- Covers an aileron servo from below, level with the wing's skin, and comes off for repair.
- Datum: centre of the servo's tray; x along the span, y forward.
- Tray: open face 56 × 48 mm with 4 mm corner radii. Screw bosses for 2.2 mm tapping screws at x = ±22.5, y = ±18. The face lies 1.5 mm inside the skin.
- Servo arm: 2 mm thick, centred on x = −13.5, reaches out through the cover. It turns about an axis at y = 6.75, 8 mm inside the skin, by 33° one way and 26° the other. It is up to 6 mm wide where it passes.
- The left and right wings are mirror images, and one spare should fit both.
- Light air loads, strong sun, dust, landings on grass.
- Production: 4,000 a year.

A flat lid in the sun, removed now and then, suits ASA. It is injection moulded 1.5 mm thick, which brings it level with the skin. The outline matches the tray's face. Four 2.5 mm holes clear the 2.2 mm screws.

The arm's slot is the only hole that no screw fills, and it should let in little grass and dust. It is 3.4 mm wide, 0.7 mm more than the arm on each side. At 33° the arm crosses the outer face 8 × tan 33° = 5.2 mm from its axis. With its own half width that makes about 8 mm, so it reaches y = 15.

A slot fitted closely round that travel would lie off centre, yet would need no left and right cover: the lid is flat with plain holes, so turned over it fits the other wing. The slot as drawn is centred and 36 mm long. Its straight part reaches y = ±16.3, so the same cover serves both wings, but it is 14 mm longer than it need be and lets in more grass and dust. Before the mould is made, the slot should be shortened to 22 mm and centred on y = 6.75. Its straight part then reaches 9.3 mm each way from the arm's axis, against the 8 mm needed.

The model, in CadQuery:

```python
"""Servo cover. The tray's centre lies at x = 18, y = 0; the outer face is z = 0, and z runs into the wing."""

import cadquery as cq

TAPPING_HOLE = 2.5
SERVO_Y = -18
ARM_T = 2
ARM_TOP = 14.5
SERVO_BOX = (56, 48)
SERVO_BOX_X = 18
SERVO_BOX_SCREWS = (45, 36)
COVER_T = 1.5
SERVO_BOX_HOLES = [(SERVO_BOX_X + i * SERVO_BOX_SCREWS[0] / 2, k * SERVO_BOX_SCREWS[1] / 2) for i in (-1, 1) for k in (-1, 1)]

cover = (
    cq.Workplane("XY")
    .box(SERVO_BOX[0], SERVO_BOX[1], COVER_T, centered=(True, True, False))
    .translate((SERVO_BOX_X, 0, 0))
    .edges("|Z")
    .fillet(4)
    .faces(">Z")
    .workplane(origin=(0, 0, 0))
    .pushPoints(SERVO_BOX_HOLES)
    .hole(TAPPING_HOLE)
    .pushPoints([(-SERVO_Y - ARM_TOP + ARM_T / 2, 0)])
    .slot2D(36, ARM_T + 1.4, 90)
    .cutThruAll()
)

result = cover
```
